- Inside a robot's tubular upper arm, a harness is tied to a square aluminium bar that is fixed at one end only. This part keeps the far end from swinging and rattling.
- Surroundings: a turned aluminium ring with a smooth 90 mm bore. Datum: its axis.
- Bar: 10 x 10 mm, its centre 26 mm to one side of the axis, ending 6 mm beyond the part's outer face.
- The harness, a bundle of about 12 mm, leaves the bar here and passes on near the axis. It must not chafe.
- The part goes in from the open end of the arm, after the harness has been threaded. It is slipped over the harness's loose end, whose plugs are fitted only later.
- Warm from nearby motors; no oil.
- 200 a year.

Rubber damps the bar and cannot cut the harness, so the part is a plain disc of 8 mm EPDM. A laser cuts it from sheet, which needs no mould at 200 a year.

The disc is 90.6 mm across, 0.6 more than the ring's bore. That squeeze holds it without screws or glue, and it can be pulled out again for service.

A 10 mm square hole takes the bar's end without play. A round window of 32 mm in the middle passes the 12 mm bundle with room to spare. Between the two openings 5 mm of rubber remains, and 14 mm between the bar and the rim.

The part in CadQuery (millimetres):

```python
"""Bar steady."""

import cadquery as cq

UPPER_PILOT = 96
LACING_BAR = 10
LACING_Y = -26
STEADY_T, STEADY_WINDOW, STEADY_SQUEEZE = 8, 32, 0.6

steady = (
    cq.Workplane("XY")
    .circle((UPPER_PILOT - 6 + STEADY_SQUEEZE) / 2)
    .circle(STEADY_WINDOW / 2)
    .moveTo(0, LACING_Y)
    .rect(LACING_BAR, LACING_BAR)
    .extrude(STEADY_T)
)

result = steady
```
